A frameless motor, 1.1 N m peak at up to 3,250 rpm, needs a housing on the gear case of an indoor robot's wheel drive; there are two in each robot, 120 a year. Outward from the case's face, which has a pilot 55.94 mm across and 2 mm high and four M4 threads on a 72 mm circle, the stator (56 x 32) lies from 6 to 38 mm with its winding to 40, a 608 bearing (22 x 7) from 47, and a brake 56 mm across, with three M3 screws on a 42 mm circle, against a face at 59. The rotor has 0.5 mm of air round it, the cable leaves upward by an M16 x 1.5 gland 48.5 mm out, and a tyre passes 35 mm below the shaft's axis from 22 mm outward.

An air gap of 0.5 mm makes concentricity the main demand. The bores therefore step down from the open end, 56.04 mm for stator and pilot, 50 mm round the winding and 22.01 mm for the bearing, so that both seats and the flange's face are turned in one chucking. 6061-T6 bar machines well and carries the stator's heat off.

The body is 62 mm across: that leaves a 3 mm wall round the stator and 4 mm to the tyre. Only the flange, 82 x 6 mm, is larger, and it ends well before the tyre begins. The bearing seat is 0.2 mm deeper than the bearing, for end float.

A 2 mm rim at the outer end centres the brake. The gland needs a level face, so a flat is milled 29.5 mm above the axis. Its thread lies partly in the thick end wall and opens into the winding space.

The model, in FreeCAD:

```python
"""Motor housing. z runs outward along the shaft, with the gear case's face at z = 28; y is up in the robot. UP and REAR only name +z and +y here."""

import math
import FreeCAD as App
import Part
from FreeCAD import Vector

BEARINGS = {608: (8, 22, 7, 12.5)}  # bore, outside, width, inner ring
TAIL_SEAT_D = BEARINGS[608][1] + 0.01
BOND = 0.04
END_FLOAT = 0.2
TAIL_BEARING = 75
MOTOR_FACE = 28
MOTOR_D, MOTOR_FLANGE, MOTOR_PCD, MOTOR_END = 62, (82, 6), 72, 87
GLAND_THREAD = (16, 1.5, 5)
GLAND_AT = 76.5
GLAND_FLAT = (29.5, 65)
STATOR = (56, 31, 32)
STATOR_AT = 34
BRAKE = (56, 18)
BRAKE_PCD = 42
RIM, RIM_PLAY = 2, 0.03  # a rim on the housing centres the brake
CLEAR = {3: 3.4, 4: 4.5, 5: 5.5, 6: 6.6, 8: 9}
UP = Vector(0, 0, 1)
REAR = Vector(0, 1, 0)


def sin(degrees):
    return math.sin(math.radians(degrees))


def cos(degrees):
    return math.cos(math.radians(degrees))


def spots(points, z=0):
    return [Vector(x, y, z) for x, y in points]


def ring(diameter, count, start=0):
    return [(diameter / 2 * cos(start + 360 * k / count), diameter / 2 * sin(start + 360 * k / count)) for k in range(count)]


def holes(body, places, diameter, depth, way=UP):
    """Cuts holes that open toward way."""
    return body.cut([Part.makeCylinder(diameter / 2, depth, place, -way) for place in places])


def stepped(start, steps, edge=0.5):
    """Outline of a shaft or a bore as (radius, z): each step is a diameter and where it ends. Outside corners are chamfered; a bore takes a negative chamfer."""
    points, size, way = [], abs(edge), math.copysign(1, edge)
    for k, (d, end) in enumerate(steps):
        free = [j in (-1, len(steps)) or (d - steps[j][0]) * way > 2 * size for j in (k - 1, k + 1)]
        points += [(d / 2 - edge, start), (d / 2, start + size)] if free[0] else [(d / 2, start)]
        points += [(d / 2, end - size), (d / 2 - edge, end)] if free[1] else [(d / 2, end)]
        start = end
    return points


def turn(outside, inside):
    """The body of revolution between two outlines, each from below to above."""
    points = [Vector(r, 0, z) for r, z in [*outside, *inside[::-1]]]
    profile = Part.Face(Part.makePolygon(points + points[:1]))
    return Part.makeSolid(profile.revolve(Vector(0, 0, 0), UP, 360))


MOTOR_SCREWS = spots(ring(MOTOR_PCD, 4, 45), MOTOR_FACE + MOTOR_FLANGE[1])
BRAKE_HOLES = ring(BRAKE_PCD, 3, 30)
HOUSING_OUTSIDE = stepped(MOTOR_FACE, [(MOTOR_FLANGE[0], MOTOR_FACE + MOTOR_FLANGE[1]), (MOTOR_D, MOTOR_END + RIM)])
HOUSING_INSIDE = stepped(MOTOR_FACE, [(STATOR[0] + BOND, STATOR_AT + STATOR[2]), (STATOR[0] - 6, TAIL_BEARING), (TAIL_SEAT_D, TAIL_BEARING + BEARINGS[608][2] + END_FLOAT), (18, MOTOR_END), (BRAKE[0] + RIM_PLAY, MOTOR_END + RIM)], -0.5)
GLAND = Vector(0, GLAND_FLAT[0], GLAND_AT)


def make_motor_housing():
    housing = turn(HOUSING_OUTSIDE, HOUSING_INSIDE)
    housing = holes(housing, MOTOR_SCREWS, CLEAR[4], MOTOR_FLANGE[1])
    housing = holes(housing, spots(BRAKE_HOLES, MOTOR_END), 3, MOTOR_END - TAIL_BEARING)
    housing = housing.cut(Part.makeBox(MOTOR_D, 5, 30, Vector(-MOTOR_D / 2, *GLAND_FLAT)))
    thread, pitch, length = GLAND_THREAD
    housing = holes(housing, [GLAND], thread, length + 2 * pitch, REAR)
    housing = holes(housing, [GLAND], thread - pitch, length + 4 * pitch, REAR)
    return housing.removeSplitter()


result = make_motor_housing()
Part.show(result)
```
